In each brake of a robot arm a steel wheel must slip on the motor shaft at a set torque, and one of these pieces lies on each of its faces. The shaft is 14 mm across with two flats 13 mm apart; the wheel's hub is 19 mm outside and 14.1 mm inside, and the axial room for each piece is 0.8 mm. A spring presses the stack with up to 180 N, at which the wheel must slip at 0.75 N m, dry, while spring and nut see no sliding; 30,000 pieces are needed a year.

All slip has to happen on the wheel, so the washer must turn with the shaft. Its bore is therefore 14.1 mm with two flats 13.1 mm apart, 0.05 mm clear a side.

Phosphor bronze runs dry against steel without seizing. With a friction of 0.25, two faces at 8.3 mm mean radius and 180 N give the 0.75 N m. The washer covers the whole hub, 19 mm outside, which keeps the pressure to 180 / 127 = 1.4 MPa.

Each washer passes half the torque to the flats. They bear near their ends, about 5.2 mm apart, so each takes some 70 N on the 0.8 mm edge.

At 30,000 a year a flat part with one outline and one hole suits a compound die, which cuts both in one stroke and keeps them concentric. Tumbling removes the burr, which would otherwise score the wheel. Both faces are alike, so it cannot be fitted wrong way up.

The model, in CadQuery:

```python
"""Friction washer. One lies on each face of the brake wheel and turns with the shaft, so that nothing slips on spring or nut."""

import cadquery as cq

BRAKE_SEAT_R = 7
WHEEL_ROOT_R = 9.5
WHEEL_BORE_R = 7.05
WASHER_T = 0.8
CLUTCH_FLATS = 13

bore = (
    cq.Workplane("XY")
    .circle(WHEEL_BORE_R)
    .extrude(WASHER_T)
    .intersect(
        cq.Workplane("XY")
        .rect(CLUTCH_FLATS + 2 * (WHEEL_BORE_R - BRAKE_SEAT_R), 2 * WHEEL_ROOT_R)
        .extrude(WASHER_T)
    )
)

washer = cq.Workplane("XY").circle(WHEEL_ROOT_R).extrude(WASHER_T).cut(bore)

result = washer
```
